This piece turns a valve's stem from a lever rod that also slides 4.5 mm through it to work a lock. Heights count from the body's flat: the stem's 10.9 mm square stands from 0.5 to 14 mm, with a hole 4.3 mm wide and 1.5 mm deep in one flat at 7 mm, and a fixed sleeve of 25 mm bore surrounds everything up to 35.5 mm, with an access hole in line at 7 mm. The rod's axis is at 24.5 mm, square to that hole; it has a 9.9 mm shank, an 11 mm shoulder that lies 0.5 mm past the stem's axis at rest and must end the pull, and a 13.9 mm collar, with a 13.6 mm spring round the shoulder that needs 11.5 mm at rest. It passes up to 25 N m, and 2,000 are made a year.

Everything has to fit in a 25 mm sleeve, so the hub is a plain 304 cylinder, 24.9 mm across, turned from bar and free to rotate.

The cross bore is stepped and cut from one side, which keeps both diameters in line. A 14 mm cavity holds spring and collar and ends 5 mm past the axis. There its floor carries the spring and stops the rod's shoulder after 4.5 mm. The remaining 10 mm bore guides the shank over 6.4 mm at its shortest.

The 11 mm square is broached to 14.5 mm. An 11.2 mm pilot hole goes on to 16 mm, so that the broach cuts only the corners and its chips have somewhere to go. That leaves 1.5 mm of steel below the cavity. A countersunk mouth leads the stem in.

An M6 hole at 7 mm takes a dog-point set screw. Its dog stands in the stem's hole and holds the hub on.

The model, in OpenSCAD:

```openscad
// Hub. Axis along x; x = 0 is the body's flat.

$fn = 96;

eps = 0.01;

LEAD = 0.5;  // lead-in chamfers
SET_D = 6;
SQUARE = 11;
PLAY = 0.1;
HOUSING_BORE = 25;
HOUSING_H = 35.5;
ROD_AT = 24.5;
ROD_HOLE = 10;
SET_AT = 7;
HUB_D = HOUSING_BORE - PLAY;
HUB_FOOT = 0.5;
// square socket, its chip room and its countersunk mouth
SQUARE_TO = 14.5;
PILOT_D = SQUARE + 0.2;
PILOT_TO = 16;
SINK_D = 12.4;
// the rest of the cross bore guides the rod
CAVITY_D = 14;
CAVITY_FLOOR = -5;

module body() {
    r = HUB_D / 2;
    rotate_extrude()
        polygon([
            [0, HUB_FOOT],
            [r - LEAD, HUB_FOOT],
            [r, HUB_FOOT + LEAD],
            [r, HOUSING_H - LEAD],
            [r - LEAD, HOUSING_H],
            [0, HOUSING_H]
        ]);
}

module socket() {
    cylinder(d = PILOT_D, h = PILOT_TO);
    translate([-SQUARE / 2, -SQUARE / 2, 0])
        cube([SQUARE, SQUARE, SQUARE_TO]);
    translate([0, 0, HUB_FOOT - eps])
        cylinder(r1 = SINK_D / 2 + eps, r2 = 0, h = SINK_D / 2 + eps);
}

module cross_bore() {
    translate([0, 0, -HUB_D / 2 - 1])
        cylinder(d = ROD_HOLE, h = HUB_D + 2);
    translate([0, 0, CAVITY_FLOOR])
        cylinder(d = CAVITY_D, h = HUB_D / 2 - CAVITY_FLOOR + 1);
}

difference() {
    rotate([90, 0, 90])
        difference() {
            body();
            socket();
        }
    translate([ROD_AT, 0, 0])
        cross_bore();
    translate([SET_AT, 0, 0])
        rotate([-90, 0, 0])
            cylinder(d = SET_D, h = HUB_D);
}
```
